Three insulator posts of an outdoor isolator need a common support between two side cheeks. The cheeks' inner faces are 960 mm apart.

The posts lean forward 29 degrees from upright. Datum is the point where the middle post's axis meets its seat; the others are 380 mm to either side. Each post has a foot 38 mm across and one M12 bolt from below. The cheeks end in a vertical edge 28 mm in front of the datum and reach 57 mm below it. At each end a strap 48 mm wide comes down the same slope, level with the seats, and stops 46 mm behind the datum, measured along the slope. Two lifting eyes are to be welded along the rear edge.

Lines pull each post's head, 300 mm up, with 500 N forwards and 250 N sideways. A separate angle will close the underside against twist. Each post's bolt passes through it too, and through a sleeve 32 mm across and 27 mm long that stands between angle and beam and keeps the post from bending the sheet. 600 a year, in all weathers.

The posts set the main face: it slopes at 29 degrees so that each foot sits square on it. It is 84 mm wide, with three 13.5 mm holes for the M12 bolts, 32 mm up from the front edge.

Folding gives stiffness more cheaply than thick plate. The beam is 3 mm mild steel with two lips. The front lip hangs vertically, 42 mm deep, in line with the cheeks' front edges. The rear lip is square to the face and 36 mm deep, and gives the lifting eyes a long weld.

At both ends the rear lip stops 48.5 mm short of the cheek, and the face is cut back to 78 mm. There the straps butt on, flush, and can be welded from above.

Everything is laser-cut in one blank and needs only two bends. The long edges are brushed to a 0.2 mm break, for hands and for the powder coat.

The part in CadQuery (millimetres):

```python
"""Beam.

The origin is the isolator's shaft; the brief's datum lies at x = -216, y = -64.5, z = 0. x points to the rear, y up, and z along the beam.
"""

from math import cos, radians, sin, tan
import cadquery as cq

PITCH = 380
POLES = (-PITCH, 0, PITCH)
SHEET = 3  # box, isolator frame, levers; also their inside bend radius
END_PLAY = 0.5
EDGE_BREAK = 0.2  # brushed onto the cut edges of pieces too long for the tumbler
LEAN = 29  # of the beam, the posts and the knives
FRAME_X, STRAP_W = 480, 48  # inner face of the cheeks
FRAME_LOW_Z = 124
BEAM_EDGE = (-493, 166)
BEAM_W = 84
BEAM_LIP = 36
POST_HOLE = 13.5
POST_UP = 32
ISO_SHAFT = (-249, 246)

UP = (cos(radians(LEAN)), sin(radians(LEAN)))
EDGE = (BEAM_EDGE[0] - ISO_SHAFT[0], BEAM_EDGE[1] - ISO_SHAFT[1])
LOW_Y = FRAME_LOW_Z - ISO_SHAFT[1]


def slope(up, out):
    """A place so far up the beam's slope, and so far out from it."""
    return (EDGE[0] + up * UP[0] - out * UP[1], EDGE[1] + up * UP[1] + out * UP[0])


BEAM_SLOPE = cq.Plane(origin=(*EDGE, 0), xDir=(*UP, 0), normal=(0, 0, 1))
BEAM_TOP = cq.Plane(origin=(*slope(POST_UP, 0), 0), xDir=(0, 0, 1), normal=(UP[1], -UP[0], 0))  # under the middle post; z points into the beam


def beam_sheet():
    """Its rear lip ends short of the straps, which butt flush on its top."""
    between = FRAME_X - STRAP_W - END_PLAY
    rear, front = slope(BEAM_W, 0), slope(0, 0)
    rear_inside = slope(BEAM_W - SHEET, -SHEET)
    front_inside = slope(SHEET * tan(radians((90 - LEAN) / 2)), -SHEET)

    beam = (
        cq.Workplane("XY")
        .polyline([
            slope(BEAM_W, -BEAM_LIP),
            rear,
            front,
            (EDGE[0], LOW_Y),
            (EDGE[0] + SHEET, LOW_Y),
            front_inside,
            rear_inside,
            slope(BEAM_W - SHEET, -BEAM_LIP),
        ])
        .close()
        .extrude(FRAME_X, both=True)
    )
    for corner, radius in (
        (rear, 2 * SHEET),
        (front, 2 * SHEET),
        (rear_inside, SHEET),
        (front_inside, SHEET),
    ):
        beam = beam.edges(cq.selectors.NearestToPointSelector((*corner, 0))).fillet(radius)

    # room for the straps at both ends of the lip
    straps = (
        cq.Workplane(BEAM_SLOPE)
        .workplane(offset=between)
        .moveTo(BEAM_W - 2 * SHEET, -BEAM_LIP - 5)
        .rect(20, BEAM_LIP + 10, centered=False)
        .extrude(2 * STRAP_W)
        .mirror("XY", union=True)
    )
    post_holes = (
        cq.Workplane(BEAM_TOP)
        .workplane(offset=-1)
        .pushPoints([(x, 0) for x in POLES])
        .circle(POST_HOLE / 2)
        .extrude(SHEET + 2)
    )
    return beam.cut(straps).cut(post_holes)


# the long cut edges: under the front and at the end of the lip
result = beam_sheet().faces("<Y or >X").edges("|Z").chamfer(EDGE_BREAK)
```
